This cover encloses the front and sides of a robot's column, whose arm sticks out through the front. Datum: the turning axis on the turntable's top, x toward the arm, in mm.

- It is screwed to the spine's rear face, x -93, at y ±52, z 30, 380 and 730. The spine is 142 wide. A separate plate closes the back.
- The arm takes up y -27.5 to 28.2 and moves between z 24 and 742. It is already fitted when the cover goes on from above.
- Moving parts inside reach y -71 at x 0, and a cable chain reaches (36, 53).
- Outside, the arm's own cover starts at x 56.
- Stay within the turntable's radius of 125, and clear its top.
- The top edge ends between z 779 and 786, under a cap.
- Hands reach the arm's opening, and surfaces are wiped with 70% ethanol.
- 150 a year.

I fold the cover from one 1.52 mm sheet of 5052-H32. At 150 a year, laser and press brake need no special tool, and the alloy takes the six bends at a 2 mm inside radius.

It is 150 mm wide and 781 mm tall, and starts 1 mm above the turntable. Its rear corners turn at a radius of 119 mm, inside the table's 125. The front corners are cut off by 32 x 32 mm, and still pass the cable chain by about 2.5 mm.

The slot is 60 mm wide, about 1.8 mm clear of the arm at its closest side. It runs out at the bottom, so the cover slides down over the fitted arm. At the top it ends at 751 mm, 9 mm above the raised arm, and leaves a 31 mm bridge that joins the two sides.

The rear edges turn inward to 44 mm from the middle. They lie flat on the spine and take its screws. The slot's edges are chamfered 0.4 mm inside and outside, because hands meet them. The cover is powder-coated.

CAD program (OpenSCAD, mm):

```openscad
// Column cover.

$fn = 96;

SIDES = [-1, 1];

SHEET = 1.52;
BEND_R = 2;
BUMPER_H = 8;
EDGE_BREAK = 0.4;
FRONT = 52;
BACK = -94.5;
COLUMN_W = 150;
FACET = 32;
SLOT_W = 60;
SLOT_R = 3;
LIFT = 610;
ARM_Z = 24;
CARRIAGE_H = 145;
SPINE_H = ARM_Z + CARRIAGE_H + LIFT + BUMPER_H;
SLOT_TOP = SPINE_H - 36;
COVER_H = SPINE_H - 5;
BACK_SCREWS = [for (s = SIDES, z = [30, 380, 730]) [BACK - SHEET, s * 52, z]];
BACK_GAP = 88;  // between the two back flanges
eps = 0.01;

function column_corners(inset = 0) =
    let (x = FRONT - inset,
         y = COLUMN_W / 2 - inset,
         facet = FACET - inset * (1 - tan(22.5)))
    [
        [BACK + inset, -y], [x - facet, -y], [x, facet - y],
        [x, y - facet], [x - facet, y], [BACK + inset, y]
    ];

// The column's outline, with its corners rounded to radius r about the bend centres.
module bend_outline(r) {
    offset(r = r) polygon(column_corners(SHEET + BEND_R));
}

// The section of the bent sheet, open at the back.
module bent() {
    difference() {
        bend_outline(BEND_R + SHEET);
        bend_outline(BEND_R);
        translate([BACK - eps, -BACK_GAP / 2])
            square([SHEET + 2 * eps, BACK_GAP]);
    }
}

// Slot along +x from x, with corner radii r1 to r2; the sides flare with the corners.
module slot(x, h, r1 = SLOT_R, r2 = SLOT_R) {
    translate([x, 0, 0])
        rotate([90, 0, 90])
            hull()
                for (a = SIDES, b = SIDES)
                    translate([a * (SLOT_W / 2 - SLOT_R), b * (SLOT_TOP - SLOT_R), 0])
                        cylinder(h = h, r1 = r1, r2 = r2);
}

module drill(places, d, depth) {
    for (p = places)
        translate(p) rotate([0, 90, 0]) cylinder(h = depth, d = d);
}

module cover() {
    difference() {
        translate([0, 0, 1])
            linear_extrude(height = COVER_H - 1) bent();

        slot(0, 2 * FRONT);

        // Edge breaks on the inside and the outside of the slot
        if (EDGE_BREAK > 0) {
            slot(FRONT - SHEET - eps, EDGE_BREAK + eps,
                 r1 = SLOT_R + EDGE_BREAK + eps);
            slot(FRONT - EDGE_BREAK, EDGE_BREAK + eps,
                 r2 = SLOT_R + EDGE_BREAK + eps);
        }

        drill(BACK_SCREWS, 4, 10);
    }
}

cover();
```
